Behind a robot's carriage a horizontal cable chain has to end on a support level with the carriage's motor shelf. The datum is the midpoint between two M5 threads in the shelf's top, 50 mm apart in x; y points backward. The shelf ends at y = 14 mm. The chain is 40 mm wide and lies along x with its middle at y = 83 mm. It comes from the negative side and ends at x = -21 mm, where two M4 screws hold it at x = -36 mm, 20 mm apart. Leads go on from its end toward the motors, and one drops past it at about x = 9 mm, y = 96 mm to a switch on the shelf's side. Chain and cables put about 10 N on the support, and sway as the robot brakes. 300 robots are built a year.

The chain ends beside the shelf at the same height, so a flat plate that lies on the shelf and reaches back will carry it. I laser-cut it from 3 mm DC01. The bending moment at the shelf's edge is 10 N x 69 mm = 690 N mm; the plate is 100 mm wide there, and the stress 690 / (100 x 3² / 6) = 4.6 MPa. Strength is no issue.

The plate reaches back to y = 103 mm, flush with the chain's far side, so the full width of the end link is backed. On the side of the chain's end the edge slants inward toward the back. At y = 96 mm it stands at about x = -11 mm, so the lead to the switch drops past it freely.

With nothing to tie the leads to where they leave the chain, every stroke of the carriage would tug at the motors' plugs and at the switch. So two slots take a 4.8 mm cable tie across the leads. They are 6 mm long in x and 3 mm wide, at x = -21 mm and y = 68 and 98 mm, just inside the end link's cheeks, and leave 3.5 mm of plate at the back edge.

The M5 holes are 5.5 mm, the chain's 4.5 mm. The plate is tumbled, because cables lie along its edges, and powder coated.

The part in build123d (millimetres):

```python
"""Chain tongue. Carries the cable chain's moving end. From the shelf's middle at its front end: the M5 threads lie at y = 134, and z = 0 is the shelf's top."""

import math
from collections import namedtuple
from build123d import *

UP = (0, 0, 1)
DOWN = (0, 0, -1)
CUT = Mode.SUBTRACT


def grid(xs, ys):
    return [(x, y) for x in xs for y in ys]


def pair(half, middle=0):
    return (middle - half, middle + half)


CLEAR = {3: 3.4, 4: 4.5, 5: 5.5, 6: 6.6, 8: 9, 10: 11, 16: 18}  # ISO 273 medium
COUNTERBORE = {3: 6.5, 4: 8, 5: 10, 6: 11, 8: 15}
Guide = namedtuple("Guide", "w h waist screw screw_l head sink height gap block_w block_l steel_l along across deep")
GUIDE_15 = Guide(15, 15, 11, 4, 16, 7.5, 5.3, 28, 4.3, 34, 61.4, 39.4, 26, 26, 5)
GUIDE_SEAT = 1  # size 15 rails and their blocks lie in milled seats of that depth, against a shoulder
SHIM_T = 1
BELT_W = 20
DRIVE_PLATE_T = 32
Drive = namedtuple("Drive", "name watts torque motor_l ratio reducer_l teeth belt_w idlers pulley")  # idlers, pulley: along the belt, and off its pitch line
CROSS_DRIVE = Drive("Crosswise", 200, 0.64, 99, 9, 113, 24, BELT_W, (-42, 42), (0, 52))


def idler_length(drive):
    return drive.belt_w + 4


def belt_offset(drive):
    """From the drive plate's face to the belt's middle."""
    return SHIM_T + idler_length(drive) / 2


SHEET_T = 2
BRACKET_T = 3
CROSS_Y = 130
CROSS_Z = 526
CROSS_TRAY_Z = 453
CROSS_BELT_V = 92
PLATE_BACK = CROSS_Y - GUIDE_15.height + GUIDE_SEAT
SHELF_U = -8
SHELF_W = 108
SHELF_L = 148
SHELF_Z = CROSS_Z + CROSS_BELT_V + belt_offset(CROSS_DRIVE)
SHELF_TOP_SCREWS = grid(pair(25), [134])
Arm = namedtuple("Arm", "name hand face w bottom top stroke clamps port_d port_z chain_z chain_top screw screws")  # screws: in its front, from its middle and its lower end
RUNNER = Arm("Runner", 1, -296, 30, 405, 1528, 850, (428, 1503), 20, 1165, 1240, 1355, 3, grid(pair(5.5), [12]))
Chain = namedtuple("Chain", "w h pitch screw path inner")  # inner: the moving end is screwed on from inside the loop
CHAIN_W, CHAIN_H, CHAIN_PITCH = 40, 24, 30
CROSS_CHAIN_Z = CROSS_TRAY_Z + SHEET_T + CHAIN_H / 2
RUNNER_CHAIN_AT = (-520, 320, CROSS_CHAIN_Z)
RUNNER_CHAIN_RISE = SHELF_Z + DRIVE_PLATE_T + BRACKET_T + CHAIN_H / 2 - CROSS_CHAIN_Z
RUNNER_CHAIN = Chain(CHAIN_W, CHAIN_H, CHAIN_PITCH, 4, [(0, 0), (-165, 0, 100), (-165, RUNNER_CHAIN_RISE, 100), (195, RUNNER_CHAIN_RISE)], True)


def chain_holes(chain):
    """The two screws of an end link: from the chain's end, and across."""
    return grid([chain.pitch / 2], pair(chain.w / 4))


def seat(origin, up=UP, along=None):
    return Location(Plane(origin, x_dir=along, z_dir=up))


def turn_points(before, corner, after, radius):
    """Where an arc of that radius leaves the first leg, its middle, and where it joins the second."""
    a, b = (before - corner).normalized(), (after - corner).normalized()
    half = math.radians(a.get_angle(b)) / 2
    reach = radius / math.tan(half)
    return corner + a * reach, corner + (a + b).normalized() * (radius / math.sin(half) - radius), corner + b * reach


def centre_line(corners, closed=False):
    """Lines through the corners (x, y), with an arc at each (x, y, radius)."""
    points = [Vector(c[0], c[1]) for c in corners]
    turns = [turn_points(points[k - 1], p, points[(k + 1) % len(points)], c[2]) if c[2:] and c[2] else (p, None, p) for k, (p, c) in enumerate(zip(points, corners))]
    edges = []
    for k, (start, middle, end) in enumerate(turns):
        if middle is not None:
            edges.append(Edge.make_three_point_arc(start, middle, end))
        following = turns[(k + 1) % len(turns)][0]
        if (closed or k + 1 < len(turns)) and (following - end).length > 1e-4:
            edges.append(Edge.make_line(end, following))
    return Wire(edges)


def outline(corners, *windows):
    with BuildSketch(mode=Mode.PRIVATE) as sketch:
        add(Face(centre_line(corners, True)))
        for window in windows:
            add(Face(centre_line(window, True)), mode=CUT)
    return sketch.sketch_local


def slab(corners, start, end, plane=Plane.XY, windows=(), mode=Mode.ADD):
    """An outline on a plane, extruded from start to end along the plane's normal."""
    extrude(plane.offset(start) * outline(corners, *windows), end - start, dir=plane.z_dir, mode=mode)


def rods(points, d, length, way=UP, mode=Mode.ADD):
    with Locations(*[seat(p, way) for p in points]):
        Cylinder(d / 2, length, align=(Align.CENTER, Align.CENTER, Align.MIN), mode=mode)


def on(z, points):
    return [(x, y, z) for x, y in points]


def holes(points, d, depth, way=DOWN):
    rods(points, d, depth, way, CUT)


def screw_holes(points, size, depth, way=DOWN, sink=0):
    holes(points, CLEAR[size], depth, way)
    if sink:
        holes(points, COUNTERBORE[size], sink, way)


def slots(points, length, width, start, end, plane=Plane.XY):
    """Slots along the plane's x, length over all."""
    with BuildSketch(plane.offset(start), mode=Mode.PRIVATE) as sketch:
        with Locations(*points):
            SlotOverall(length, width)
    extrude(sketch.sketch, end - start, dir=plane.z_dir, mode=CUT)


end, y = RUNNER_CHAIN_AT[0] + RUNNER_CHAIN.path[-1][0] - (RUNNER.face + SHELF_U), RUNNER_CHAIN_AT[1] - PLATE_BACK
with BuildPart() as tongue:
    slab([(-SHELF_W / 2, SHELF_L - 26, 3), (SHELF_W / 2 - 8, SHELF_L - 26, 3), (SHELF_W / 2 - 8, SHELF_L, 10), (end + 5, y + CHAIN_W / 2, 3), (-SHELF_W / 2, y + CHAIN_W / 2, 3)], 0, BRACKET_T)
    screw_holes(on(BRACKET_T, SHELF_TOP_SCREWS), 5, BRACKET_T)
    screw_holes([(end - along, y + across, BRACKET_T) for along, across in chain_holes(RUNNER_CHAIN)], 4, BRACKET_T)
    slots(grid([end], pair(15, y)), 6, 3, 0, BRACKET_T)  # for a cable tie across the leads, between the end link's cheeks

result = tongue.part
```
